- Three infrared distance sensors in a small indoor vehicle look out through this part, which closes the opening in the front of its shell.
- Datum: floor under the vehicle's middle, z up.
- Shell wall: 2.5 mm ABS. Outside it is an arc of radius 230 about the vertical axis at z 56, leans in by 1.5° going up, and enters a 25 mm shoulder radius at about z 110.
- Opening: 264 mm wide at z 112 and 258 at z 101. Its middle drops to z 90, 98 mm wide at z 101 and 84 at z 90. Corners have a radius of 2.
- Sensors: at z 106.5, straight ahead and 20° to each side. Their hoods end at radius 223.5 and must stay close behind the part, so that its glare does not reach them.
- Knocks from parcels, -10 to 55 °C.
- Quantity: 3,000 a year.

The sensors decide the material: polycarbonate in a dark grade that passes infrared, and tough enough for knocks at -10 °C. The double curve and stepped edge call for injection moulding.

The part has two levels. A raised middle fills the opening with 0.25 mm of play all round and ends 1.2 mm below the shell's skin, where passing parcels do not scrape it. Behind the wall, a flange 1.6 mm thick laps the opening by 4 mm. It is the bonding face, and it stops the window from being pulled out from the front.

Front and back both follow the shell's curve, so the thickness over the sensors is an even 2.9 mm. The back lies 4.1 mm under the skin. At sensor height that is about radius 224.6, which leaves the hoods 1.1 mm.

CAD program (CadQuery, mm):

```python
"""Front window."""

import cadquery as cq

LENGTH = 460  # both ends are arcs about the turning centre
DECK_Z, SHOULDER_R = 135, 25
WALL, SHELL_DRAFT = 2.5, 1.5
SEAM_Z = 56
WINDOW_W, WINDOW_Z, WINDOW_H, WINDOW_R = 264, 101, 11, 2
MOUTH_W, MOUTH_Z = 84, 90  # the window's deep middle
PANE_T, PANE_LAP, PANE_SUNK = 1.6, 4, 1.2
FAR = 320  # beyond every piece


def shell_form(inset):
    """The shell's round end as one solid, or what lies so far under its skin."""
    return (
        cq.Workplane("XY", origin=(0, 0, SEAM_Z))
        .circle(LENGTH / 2 - inset)
        .extrude(DECK_Z - inset - SEAM_Z, taper=SHELL_DRAFT)
        .faces(">Z")
        .edges()
        .fillet(SHOULDER_R - inset)
    )


def window_form(grow):
    """The front window's outline, drawn out along x."""
    top = WINDOW_Z + WINDOW_H
    half = [(MOUTH_W / 2, MOUTH_Z), (MOUTH_W / 2 + 7, WINDOW_Z), (WINDOW_W / 2 - 3, WINDOW_Z), (WINDOW_W / 2, top)]

    def inner(edge):
        """Whether an edge is at a hollow corner, where the mouth meets the window."""
        c = edge.Center()
        return abs(c.y) < WINDOW_W / 4 and c.z > (MOUTH_Z + WINDOW_Z) / 2 - grow

    form = (
        cq.Workplane("YZ", origin=(-FAR, 0, 0))
        .polyline(half + [(-y, z) for y, z in reversed(half)])
        .close()
        .offset2D(grow, "intersection")
        .extrude(FAR / 2)
        .edges("|X")
        .filter(lambda e: not inner(e))
        .fillet(WINDOW_R + grow)
    )
    if grow < WINDOW_R:  # a wider outline leaves the hollow corners sharp
        form = form.edges("|X").filter(inner).fillet(WINDOW_R - grow)
    return form


plug = shell_form(PANE_SUNK).intersect(window_form(-0.25))
pane = (
    shell_form(WALL)  # the flange is bonded behind the wall
    .intersect(window_form(PANE_LAP))
    .union(plug)
    .cut(shell_form(WALL + PANE_T))
)

result = pane
```
